This plate joins a truck's drive unit below to its motors and battery above. Datum: the steering axis and the slewing ring's top face; x points to the forks, angles from x toward +y.

- Ring: 196 face, eight M8 on 170 from 22.5°, centred by a 110 pilot.
- Traction motor: seat 15 above the ring, 130 square, pilot 110, M8 on 145 at 45°.
- Steering motor: y 150, same height, 90 square, pilot 80, M6 on 100 at 45°.
- Castor sleeves, 35: x ±50, y ±269.
- Battery, M8: x -211 and -121, y ±290.
- Radius 138: M10 stops at 53° and 167°, M12 x 1 sensor at 290°.
- Cable ways, 26: x -20, y ±212.
- Bulkhead at x 107, bearers at y ±319, cover inside at x -278 with 75 corners.

The wheel pushes up with 6.1 kN. Motor and ring must share one axis. 200 a year.

The motor seats must lie exactly 15 mm above the ring's seat, on a plate that welding will distort. So the deck is 20 mm S355, laser-cut with its bores left small. After welding, 2 mm comes off below over a 200 mm circle, and 3 mm above on two square pads, 136 and 96 wide. That leaves the 15, flat and parallel.

One 110 mm bore goes right through. It takes the ring's pilot from below and the motor's from above, so both share the axis.

The plate is 380 x 638, to fit between bulkhead, bearers and cover, with 75 mm front corners. The ring's screws go in from above, with their heads sunk in 14 mm counterbores 9 deep. Motors, battery and steering stops screw into the plate's own threads, so they need no nuts underneath.

The model, in FreeCAD:

```python
"""Deck. Here the steering axis stands at x -272, y 0, and z runs up from the plate's underside, 2 below the slewing ring's top face."""

import math
import FreeCAD as App
import Part
from FreeCAD import Vector

SIDES = (-1, 1)
CLEAR = {3: 3.4, 4: 4.5, 5: 5.5, 6: 6.6, 8: 9, 10: 11, 12: 13.5}  # clearance holes, ISO 273


def around(radius, count, first=0, centre=(0, 0)):
    turns = [math.radians(first + 360 * k / count) for k in range(count)]
    return [(centre[0] + radius * math.cos(t), centre[1] + radius * math.sin(t)) for t in turns]


def grid(du, dv, centre=(0, 0)):
    return [(centre[0] + a * du / 2, centre[1] + b * dv / 2) for a in SIDES for b in SIDES]


STEER = 110  # to each side
DRIVE_X = -272
MAST_BACK = -160
WALL_T = 5
WALL_X = MAST_BACK - WALL_T  # the bulkhead's face toward the body
BODY_Y = 345
SIDE_T = 6
INNER_Y = BODY_Y - SIDE_T
DECK_Z, DECK_T, DECK_X, BEARER = 338, 20, -545, (125, 20, 40)
RING_SEAT_Z, RING_SEAT_D, MOTOR_SEAT_Z, SEAT_MARGIN, SEAT_R = 340, 200, 355, 3, 12  # faced after welding, flat and parallel within 0.05
DECK_TOP, DECK_Y = DECK_Z + DECK_T, INNER_Y - BEARER[1]
DECK_WAY = (-292, 212)
DECK_WAY_D = 26
APRON_R = 75
RING_TEETH = 100
PINION_TEETH = 20
RING_M = 2.5
STEER_Y = RING_M * (RING_TEETH + PINION_TEETH) / 2
INNER_BOLTS = around(85, 8, 22.5)
SINK = (14, 9)
STOP_R = 138
FLAG_TURN = 290
STOP_TURN = STEER + 13
STEER_STOPS = [around(STOP_R, 1, FLAG_TURN + s * STOP_TURN, (DRIVE_X, 0))[0] for s in SIDES]
HOME_AT = around(STOP_R, 1, FLAG_TURN, (DRIVE_X, 0))[0]
MOTOR_W = 130
MOTOR_PILOT = 110
MOTOR_BOLTS = around(72.5, 4, 45)
PLANET_W = 90
PLANET_PILOT = 80
PLANET_BOLTS = around(50, 4, 45)
CASTOR_Y = 269
GUIDE_X = 50
GUIDE_SEAT = 35
GUIDES = [(DRIVE_X + a * GUIDE_X, s * CASTOR_Y) for s in SIDES for a in SIDES]
BATTERY_X = -438
BATTERY_HOLES = grid(90, 580, (BATTERY_X, 0))


def upright(box):
    """The four vertical edges of a box."""
    middle = box.CenterOfMass.z
    return [e for e in box.Edges if abs(e.CenterOfMass.z - middle) < 0.01]


def bore(d, z0, z1, points):
    return [Part.makeCylinder(d / 2, z1 - z0, Vector(x, y, z0)) for x, y in points]


def holes(d, points):
    return bore(d, -1, DECK_T + 1, points)


DECK_MOTOR_TAPS = [(DRIVE_X + u, v) for u, v in MOTOR_BOLTS]
DECK_RING_HOLES = [(DRIVE_X + u, v) for u, v in INNER_BOLTS]
DECK_PLANET_TAPS = [(DRIVE_X + u, STEER_Y + v) for u, v in PLANET_BOLTS]
MOTOR_SEATS = [(MOTOR_W + 2 * SEAT_MARGIN, (DRIVE_X, 0)), (PLANET_W + 2 * SEAT_MARGIN, (DRIVE_X, STEER_Y))]

deck = Part.makeBox(WALL_X - DECK_X, 2 * DECK_Y, DECK_T, Vector(DECK_X, -DECK_Y, 0))
deck = deck.makeFillet(APRON_R, [e for e in upright(deck) if abs(e.CenterOfMass.x - DECK_X) < 0.01])

deck = deck.cut(
    holes(MOTOR_PILOT, [(DRIVE_X, 0)])
    + holes(PLANET_PILOT, [(DRIVE_X, STEER_Y)])
    + holes(GUIDE_SEAT, GUIDES)
    + holes(DECK_WAY_D, [(DECK_WAY[0], s * DECK_WAY[1]) for s in SIDES])
    + holes(8, DECK_MOTOR_TAPS + BATTERY_HOLES)
    + holes(6, DECK_PLANET_TAPS)
    + holes(10, STEER_STOPS)
    + holes(12, [HOME_AT])
    + holes(CLEAR[8], DECK_RING_HOLES)
)
deck = deck.cut(bore(SINK[0], DECK_T - SINK[1], DECK_T + 1, DECK_RING_HOLES))
deck = deck.cut(bore(RING_SEAT_D, -1, RING_SEAT_Z - DECK_Z, [(DRIVE_X, 0)]))

for side, (x, y) in MOTOR_SEATS:
    seat = Part.makeBox(side, side, DECK_TOP - MOTOR_SEAT_Z + 1, Vector(x - side / 2, y - side / 2, MOTOR_SEAT_Z - DECK_Z))
    deck = deck.cut(seat.makeFillet(SEAT_R, upright(seat)))

result = deck.removeSplitter()
Part.show(result)
```
